Two of these, one from each end, keep a stepper motor's coils off the stator iron. With z = 0 on the stack's end face and z outward:

- Stack: 54 mm long, eight poles 6.5 mm wide. Slots run from the pole shoes, 19.4 mm from the axis, to flats at 25.2 mm, with a 2.2 mm mouth to the bore.
- Coil on each pole: 18 turns of 0.72 mm wire, needle-wound under tension, up to z = 5.
- At the rear end only, two 0.8 mm pins per pole, with a 0.88 mm knurled foot, 24.2 mm out along the pole and 3.8 mm apart, from z = 1 to 7.2. The wire is wrapped round them above z = 3.2.
- A ring board rests at z = 5.5, also at the rear.
- The front bell leaves an octagon 52.4 mm across flats, 6.5 mm deep, round a hub of 18.2 mm radius.

It sees about 120 °C for hours. 60,000 are needed yearly.

Heat and wire tension point to PA6-GF30, usable to about 130 °C, and eight linked pole covers point to one moulding.

The slot liners are 1.25 mm thick at the root and 22 mm long. Draft of 0.5 degree thins them to about 0.9 mm at the end, so I do not run them to the stack's middle. The 10 mm between the two insulators stays bare; there the taut wire spans between the insulators, 1.3 mm off the iron.

Over each pole's end a 1.2 mm crown with 1.1 mm radii gives the wire a soft bend. Lips 5 mm high hold the coil on the bore side, and an eight-sided wall 5.5 mm high holds it outside and carries the ring board.

Blocks 3.2 mm high take the pins in 0.79 mm seats that start at z = 1. The knurled feet cut into these seats. The wall is open at each block, so the wire can reach its pins.

The part in CadQuery (millimetres):

```python
"""Slot insulator."""

from math import atan2, cos, degrees, radians, sin, sqrt, tan
import cadquery as cq

BORE_D = 35
POLES, POLE_W, YOKE, SHOE_BACK = 8, 6.5, 25.2, 19.4
SHOE_SLOPE, SLOT_MOUTH, SLOT_R = 23, 2.2, 0.5
LINER_PLAY, LINER_T, LINER_L, LINER_DRAFT = 0.05, 1.25, 22, 0.5  # between the two liners the wire stands clear of the iron
CROWN_H, CROWN_R, WALL_H, WALL_OUT = 1.2, 1.1, 5.5, 25.3
LIP_AT, LIP_T, LIP_W, LIP_H = 19.5, 1.0, 9.6, 5
WIRE_D = 0.72
WIRE_PLAY = 0.02
FIRST_LANE = 23.45
BLOCK_FROM, BLOCK_W, BLOCK_H = 23.1, 6.8, 3.2  # on each pole, for two terminal pins
PIN_D = 0.8
PIN_SEAT = 0.79
PIN_PITCH = 3.8
PIN_FOOT = 1
WRAP = (PIN_D + WIRE_D) / 2 + WIRE_PLAY
PIN_AT = FIRST_LANE + WRAP
POLE_ANGLE = 360 / POLES


def polar(r, angle):
    return r * cos(radians(angle)), r * sin(radians(angle))


def turned(point, angle):
    x, y = point
    return polar(sqrt(x * x + y * y), degrees(atan2(y, x)) + angle)


def octagon(apothem, corner_r):
    corner_at = apothem / cos(radians(POLE_ANGLE / 2))
    return cq.Sketch().regularPolygon(corner_at, POLES, POLE_ANGLE / 2).vertices().fillet(corner_r).reset()


def rounded_rectangle(length, width, corner_r):
    return cq.Sketch().rect(length, width).vertices().fillet(corner_r).reset()


def winding_slot(inset=0):
    """The slot between the poles at 0 and 45 degrees, open to the bore, as corners (x, y, radius)."""
    half, slope = POLE_ANGLE / 2, radians(SHOE_SLOPE)
    flank, back, r = POLE_W / 2 + inset, YOKE - inset, max(SLOT_R - inset, 0.25)
    shoe = lambda y: SHOE_BACK + inset / cos(slope) - (y - POLE_W / 2) * tan(slope)
    # The shoe's back ends at the side of the mouth, which runs parallel to the slot's middle.
    tip = (shoe(0) * sin(radians(half)) - SLOT_MOUTH / 2) / (cos(radians(half)) + tan(slope) * sin(radians(half)))
    side = [(*turned((BORE_D / 2 - 1.5, -SLOT_MOUTH / 2), half), 0), (shoe(tip), tip, 0.25), (shoe(flank), flank, r), (back, flank, r)]
    other = [(*turned((x, -y), POLE_ANGLE), r) for x, y, r in reversed(side)]
    return side + [(back, back * tan(radians(half)), 1.5 - inset)] + other


def rounded_polygon(corners):
    points = [(x, y) for x, y, _ in corners]
    outline = cq.Sketch().polygon(points + points[:1])
    for x, y, r in corners:
        if r:
            outline = outline.vertices(cq.selectors.NearestToPointSelector((x, y, 0))).fillet(r).reset()
    return outline


def terminal_pins(pole):
    """Where the start and the finish of a coil are wrapped and stand in the stator board."""
    return [turned((PIN_AT, side * PIN_PITCH / 2), pole * POLE_ANGLE) for side in (-1, 1)]


PINS = [pin for pole in range(POLES) for pin in terminal_pins(pole)]

inner = LINER_PLAY + LINER_T
liner = (
    rounded_polygon(winding_slot(LINER_PLAY))
    .face(rounded_polygon(winding_slot(inner)), mode="s")
    .rect(2 * (SHOE_BACK + 2), SLOT_MOUTH + 1, angle=POLE_ANGLE / 2, mode="s")
    .clean()
)
liner_top = liner.faces().val().outerWire()
liner_end = liner_top.offset2D(-LINER_L * tan(radians(LINER_DRAFT)), "intersection")[0]
liner_end = liner_end.translate(cq.Vector(0, 0, -LINER_L))

# The crown over the pole's end, round which the wire bends
crown = (
    cq.Workplane("XY", origin=(LIP_AT, 0, 0))
    .box(YOKE - LINER_T / 2 - LIP_AT, POLE_W + 2 * inner, CROWN_H, centered=(False, True, False))
    .edges("|X and >Z")
    .fillet(CROWN_R)
)
lip = (
    cq.Workplane("XY", origin=(LIP_AT, 0, 0))
    .placeSketch(rounded_rectangle(LIP_T, LIP_W, 0.3))
    .extrude(LIP_H, taper=1)
)
# The block for the terminal pins
depth = WALL_OUT - 0.3 - BLOCK_FROM
block = (
    cq.Workplane("XY", origin=(BLOCK_FROM + depth / 2, 0, 0))
    .placeSketch(rounded_rectangle(depth, BLOCK_W, 0.3))
    .extrude(BLOCK_H, taper=1)
)
pole = cq.Workplane(obj=cq.Solid.makeLoft([liner_top, liner_end])).union(crown).union(lip).union(block)

recess = (
    cq.Workplane("XY", origin=(PIN_AT, 0, BLOCK_H))
    .rect(3, BLOCK_W)
    .extrude(WALL_H - BLOCK_H, taper=-2)
)

insulator = (
    cq.Workplane("XY")
    .placeSketch(octagon(WALL_OUT, 1.5))
    .extrude(WALL_H, taper=1)
    .cut(cq.Workplane("XY").placeSketch(octagon(YOKE - inner, 0.45)).extrude(WALL_H, taper=-1))
)
for i in range(POLES):
    insulator = insulator.union(pole.rotate((0, 0, 0), (0, 0, 1), i * POLE_ANGLE))
for i in range(POLES):
    insulator = insulator.cut(recess.rotate((0, 0, 0), (0, 0, 1), i * POLE_ANGLE))

pin_seats = (
    cq.Workplane("XY", origin=(0, 0, PIN_FOOT))
    .pushPoints(PINS)
    .circle(PIN_SEAT / 2)
    .extrude(BLOCK_H)
)

result = insulator.cut(pin_seats)
```
